We need one plug that can shut either end of a gripper's 20 mm cylinder: the air end at 6 bar, or the vented end, where it bears two return springs and a rubber stop. From the cylinder's end face inward, the bore is 20.8 mm for 3.7 mm, then narrows at 20° to 20 mm, and the plug's inner face must lie at 8 mm. A 2.5 mm pin crosses at 2.5 mm and holds it; an end cover's boss, 14 mm across, enters 5 mm deep, with a key 1.1 mm wide and 19.4 long across the plug's outer face, at right angles to the pin, which enters 1.5 mm deep to line up the pin's hole. The air end uses a 17.5 x 1.5 mm O-ring, and its air comes through a 1 mm hole in the bore's wall, centred 8.1 mm from the end face. The air pushes with 188 N, and blows on the rubber may reach an estimated 0.8 kN. Two go into each gripper, 8,000 a year.

A round plug with a groove and a cup is a turned part, and 6061-T6 bar is strong enough. The cross pin bears on two walls of about 3.25 mm: 800 / (2 × 3.25 × 2.5) = 49 MPa.

The body is 19.9 mm across. Its 20.7 mm collar ends at 3.65 mm and meets the bore's ramp if the plug is pushed about 0.1 mm too far, so the cross hole stays near its place during assembly. The O-ring's groove is centred 5.9 mm from the outer face, past the ramp, with a 17.6 mm floor: (20 − 17.6) / 2 = 1.2 mm for a 1.5 mm cord, a squeeze of 20%. Beyond it the land drops to 19.5 mm to let air in.

The cup, 14.2 mm wide and 5 deep, takes the boss. A keyway 1.3 mm wide is sawn across the face, and the 2.6 mm pin hole is drilled in a jig that locates by it, which keeps the two at right angles.

The model, in CadQuery:

```python
"""Closure. Turned plug: one shuts the air side, and the other, without an O-ring, bears springs and buffer. z runs inward from its outer face, which lies 0.1 inside the cylinder's end face."""

import math
import cadquery as cq

LEAD_IN = 0.3  # chamfer at the mouths of fits
BODY_L = 64
MOUTH_D = 20.8
BORE_LEAD = 20  # angle of the ramp from mouth to bore: ISO 3601-2 lead-in, and the closure's shoulder
PIN_X = 29.5
PIN_HOLE = 2.6
PLUG_D, PLUG_L, PLUG_SET = 19.9, 7.9, 0.1
COLLAR_D, COLLAR_L = 20.7, 3.65  # meets the bore's ramp if it is pushed 0.1 too far
CUP_D, CUP_DEPTH = 14.2, 5
KEYWAY_W, KEYWAY_DEPTH = 1.3, 1.7
ORING_AT, ORING_GROOVE_W, ORING_GROOVE_D = 5.9, 2, 17.6
LAND_D = 19.5  # lands on the air side
PLUG_PIN_AT = BODY_L / 2 - PLUG_SET - PIN_X


def tan(degrees):
    return math.tan(math.radians(degrees))


def closure_outline():
    """Half section of the closure's outside, as radius and length."""
    collar, r, land, root = COLLAR_D / 2, PLUG_D / 2, LAND_D / 2, ORING_GROOVE_D / 2
    a, b = ORING_AT - ORING_GROOVE_W / 2, ORING_AT + ORING_GROOVE_W / 2
    return [(collar - LEAD_IN, 0), (collar, LEAD_IN), (collar, COLLAR_L), (r, COLLAR_L + (collar - r) / tan(BORE_LEAD)), (r, a), (root, a), (root, b),
            (land, b), (land, PLUG_L - 2 * LEAD_IN), (land - 2 * LEAD_IN, PLUG_L)]


closure = (
    cq.Workplane("XZ")
    .polyline([*closure_outline(), (0, PLUG_L), (0, CUP_DEPTH), (CUP_D / 2, CUP_DEPTH), (CUP_D / 2, LEAD_IN), (CUP_D / 2 + LEAD_IN, 0)])
    .close()
    .revolve(360, (0, 0), (0, 1))
)
keyway = cq.Workplane("XY").box(MOUTH_D, KEYWAY_W, KEYWAY_DEPTH, centered=(True, True, False))
pin_hole = cq.Workplane("XZ").center(0, PLUG_PIN_AT).circle(PIN_HOLE / 2).extrude(MOUTH_D / 2, both=True)

result = closure.cut(keyway).cut(pin_hole)
```
